- Supports the rotating shaft of a robot's gesturing arm. Datum: outer face of the frame's side cheek, on the shaft's axis; outward is positive.
- Cheek: 4 mm thick, hole 25.2 mm, four M3 threads on a 35 mm circle at 30, 135, 225 and 330 degrees from the top. Screws can be driven only from outside.
- Takes two ball bearings 12 x 21 x 5, as far apart as the room allows.
- A gear turns from 4.2 mm inward. The arm's 46 mm flange turns from 54.5 mm outward.
- A hardened 5 x 16 dowel, 18.5 mm above the axis, must reach out to 58.5 mm as the arm's end stop.
- Passes through a 49 mm hole in the body shell; its outer end shows.
- Load: 30 N outward on the hand, 250 mm below the axis; 4.9 N m on the stop if the servo stalls.
- 2,000 a year.

The hand pull tilts the shaft with 7.5 N m, so bearing spacing decides the length. I use all the room, from the cheek's inner face to 53.5 mm beyond its outer one. The bearings' centres are then 52.5 mm apart and carry 143 N each.

It is turned from 6061-T6 bar. A 24.9 mm spigot centres it in the cheek. Between a 6 mm flange and an 11 mm nose, both 46 mm across, the body is cut down to 27 mm, which makes room for the screw heads. Over the 18.5 mm bore that leaves a 4.25 mm wall, stressed to only 5 MPa.

The screws pass through 6.2 mm holes in the nose, and the driver follows them. The uneven screw pattern lets the housing go on only with its dowel at the top. The dowel is pressed through the full 11 mm of the nose and stands out 5 mm. The outside is anodised black, because the nose shows.

CAD program (build123d, mm):

```python
"""Shoulder housing. z runs outward along the shaft's axis from the cheek's outer face, and x points up."""

import math
from build123d import *

ARM_FLANGE_D = 46
HEAVY = 4
CLEAR = {3: 3.4, 4: 4.5, 5: 5.5}  # screw holes
PIN_D = 5
PIN_L = 16
PIN_FIT = 0.02
SHOULDER_BEARING, PAN_BEARING, TILT_BEARING = (12, 14.9, 15.4, 21, 5), (25, 28.8, 29.3, 37, 7), (8, 10.6, 11, 16, 5)  # 6801, 6805, F688: diameters of both rings, width
PRESS = 0.01  # the seats of the outer rings are M7
SHOULDER_PIN_R = 18.5
SHOULDER_PCD = 35
SHOULDER_NOSE = 53.5
SHOULDER_ACCESS = 6.2
SHOULDER_HOUSING, SHOULDER_WAIST = ((24.9, -HEAVY, 0), (ARM_FLANGE_D, 0, SHOULDER_NOSE)), (27, 6, SHOULDER_NOSE - 11)
SHOULDER_SEAT_D, PAN_SEAT_D, TILT_SEAT_D = (bearing[3] - PRESS for bearing in (SHOULDER_BEARING, PAN_BEARING, TILT_BEARING))
SHOULDER_SEATS = ((SHOULDER_SEAT_D, -HEAVY, 5 - HEAVY), (18.5, 5 - HEAVY, SHOULDER_NOSE - 5), (SHOULDER_SEAT_D, SHOULDER_NOSE - 5, SHOULDER_NOSE))


def polar(r, angles):
    return [(r * math.cos(math.radians(a)), r * math.sin(math.radians(a))) for a in angles]


def holes(plane, spots, d, depth=None):
    """Holes in the piece that is being built: through all, or so deep to each side of the plane."""
    with Locations([plane.location * Pos(*spot) for spot in spots]):
        Cylinder(d / 2, 2 * (depth or 1500), mode=Mode.SUBTRACT)


SHOULDER_SCREWS = polar(SHOULDER_PCD / 2, (30, 135, 225, 330))  # uneven, so that the housing goes on only with its dowel up


def contour(steps, inside=False, lead_in=0.4):
    """(radius, z) along stepped diameters, with a chamfer on each corner that stands out."""
    sign, points = -1 if inside else 1, []
    for k, (d, z0, z1) in enumerate(steps):
        low = k == 0 or sign * (d - steps[k - 1][0]) > 0
        high = k == len(steps) - 1 or sign * (d - steps[k + 1][0]) > 0
        points += [(d / 2 - sign * lead_in, z0), (d / 2, z0 + lead_in)] if low else [(d / 2, z0)]
        points += [(d / 2, z1 - lead_in), (d / 2 - sign * lead_in, z1)] if high else [(d / 2, z1)]
    return points


def turned(steps, bore=None, lead_in=0.4):
    """Revolves the steps into the piece that is being built."""
    inner = contour(bore, True, lead_in) if bore else [(0, steps[0][1]), (0, steps[-1][2])]
    with BuildSketch(Plane.XZ, mode=Mode.PRIVATE) as section:
        Polygon(*contour(steps, False, lead_in), *inner[::-1], align=None)
    revolve(section.sketch, Axis.Z)


def groove(d, z0, z1):
    add(Solid.make_cylinder(d, z1 - z0, Plane.XY.offset(z0)) - Solid.make_cylinder(d / 2, z1 - z0, Plane.XY.offset(z0)), mode=Mode.SUBTRACT)


with BuildPart() as housing:
    turned(SHOULDER_HOUSING, SHOULDER_SEATS)
    groove(*SHOULDER_WAIST)
    holes(Plane.XY, SHOULDER_SCREWS, CLEAR[3], SHOULDER_WAIST[1] + 1)
    holes(Plane.XY.offset(SHOULDER_NOSE), SHOULDER_SCREWS, SHOULDER_ACCESS, PIN_L)  # screws and driver pass through the nose
    holes(Plane.XY.offset(SHOULDER_NOSE), [(SHOULDER_PIN_R, 0)], PIN_D - PIN_FIT, PIN_L)

result = housing.part
```
